- The lifting link at the root of a spray boom; 10 a year.
- Datum: the hinge axis, boom level; x outward, z up.
- Hinge: 12 mm pin in two flanged bushes (14 mm outside, flanges 1 mm), between cheeks 40 mm apart.
- Actuator eye at x 83, z 15: 20 mm thick, for a 6 mm shoulder screw with M5 end. It pulls from x -119, z 360, with up to 118 N m about the hinge, and lifts the boom 80 degrees from level; its 20 mm rod must clear the link all the way.
- Two plates lie at z ±20 and carry an upright pin at x 165. Their M8 screws are at x 137, 9 mm either side.
- A 30 mm wide socket turns on that pin and must stop at 60 degrees each way.
- Rubber stop at x -20, centred on z -20.
- M12 x 1 switch at x 30, facing down to a magnet at z -30; it works within 5 mm.
- Rain and spray.

Interfaces lie on all six sides, so this is milled from 6061 and anodised. It is 37.5 mm wide; with both bush flanges that makes 39.5 between the cheeks.

The actuator's eye drops into a pocket 21 mm wide. The ears beside it are 8.25 mm thick, one reamed for the shoulder and one tapped M5. An 8 mm hole drains the pocket. At that hole the floor alone, 29.5 x 20.6 mm, has 2,090 mm³, so 118 N m gives 57 MPa.

The outer end narrows to 40 mm high for the two plates. Its notch clears the socket's round heel, and the flanks, at 60 degrees, are the stops. The inner end is a flat heel that meets the rubber.

The underside at the switch lies at z -27, 3 mm from the magnet. The switch's thread is 20 mm deep, with a clear bore above it.

CAD program (FreeCAD, mm):

```python
"""Root arm. Turns on two bushes, takes the trip switch, and the actuator's rod in a pocket, and carries a swing cheek above and below its end."""

import FreeCAD as App
import Part
from FreeCAD import Vector

UP = Vector(0, 0, 1)
REAR = Vector(0, 1, 0)
ROD_EYE = (83, 15)
ARM_W, ARM_L, ARM_TOP, ARM_BOTTOM, ARM_HEEL, ARM_END = 37.5, 158, 16, -27, -20, 20
ARM_POCKET, ARM_POCKET_FLOOR, ARM_DRAIN, CLEVIS_GAP, BUSH_OD = (55, 113), -3, 8, 21, 14
SWING_X = 165
BOOM_SWING = 60
SWING_SCREWS = (-28, 9)
SOCKET_D = 30
TRIP_X = 30
TRIP_D = 12
TRIP_TAP = 20
EYE_PIN = 6
REACH = 50  # from the middle to well outside the arm


def upright_hole(radius, x, y=0):
    """Through the whole height of the arm."""
    return Part.makeCylinder(radius, 2 * REACH, Vector(x, y, -REACH), UP)


def eye_holes(x, z):
    """For a shoulder screw across a clevis: reamed in the ear at +y, tapped M5 in the other."""
    return [Part.makeCylinder(EYE_PIN / 2, ARM_W, Vector(x, 0, z), REAR),
            Part.makeCylinder(2.5, ARM_W, Vector(x, 0, z), -REAR)]


def arm_body():
    eye_x, eye_z = ROD_EYE
    outline = [(ARM_HEEL, ARM_BOTTOM), (ARM_POCKET[0], ARM_BOTTOM), (ARM_POCKET[1], -ARM_END), (ARM_L, -ARM_END), (ARM_L, ARM_END), (eye_x + 26, ARM_END),
               (eye_x, eye_z + 14), (eye_x - 34, ARM_TOP), (-13, ARM_TOP), (ARM_HEEL, -8)]
    points = [Vector(x, -ARM_W / 2, z) for x, z in outline]
    body = Part.Face(Part.makePolygon(points + points[:1])).extrude(REAR * ARM_W)
    # the edges across the arm, except those at its two ends
    corners = [e for e in body.Edges
               if abs(e.CenterOfMass.y) < 0.01 and ARM_HEEL + 1 < e.CenterOfMass.x < ARM_L - 1]
    return body.makeFillet(13, corners)


def arm_pocket():
    pocket = Part.makeBox(ARM_POCKET[1] - ARM_POCKET[0], CLEVIS_GAP, 50,
                          Vector(ARM_POCKET[0], -CLEVIS_GAP / 2, ARM_POCKET_FLOOR))
    upright = [e for e in pocket.Edges if e.BoundBox.ZLength > 49]
    return pocket.makeFillet(5.5, upright)


def arm_notch():
    """Room for the socket's heel; the two flanks stop its swing."""
    notch = upright_hole(SOCKET_D / 2 + 1, SWING_X)
    flanks = []
    for swing in (-BOOM_SWING, BOOM_SWING):
        flank = Part.makeBox(SOCKET_D, SOCKET_D, 2 * REACH, Vector(SWING_X, -SOCKET_D / 2, -REACH))
        flanks.append(flank.rotated(Vector(SWING_X, 0, 0), UP, swing))
    return notch.multiFuse(flanks).removeSplitter()


def swing_screws(x=0):
    return [(x + SWING_SCREWS[0], side * SWING_SCREWS[1]) for side in (-1, 1)]


eye_x, eye_z = ROD_EYE
cutters = [
    Part.makeCylinder(BUSH_OD / 2, 2 * REACH, Vector(0, -REACH, 0), REAR),
    arm_pocket(),
    upright_hole(ARM_DRAIN / 2, eye_x),
    *eye_holes(eye_x, eye_z),
    upright_hole(TRIP_D / 2, TRIP_X),
    Part.makeCylinder(TRIP_D / 2 + 0.25, 50, Vector(TRIP_X, 0, ARM_BOTTOM + TRIP_TAP), UP),
    arm_notch(),
]
cutters += [upright_hole(4, x, y) for x, y in swing_screws(SWING_X)]

arm = arm_body()
for cutter in cutters:
    arm = arm.cut(cutter)

result = arm.removeSplitter()
Part.show(result)
```
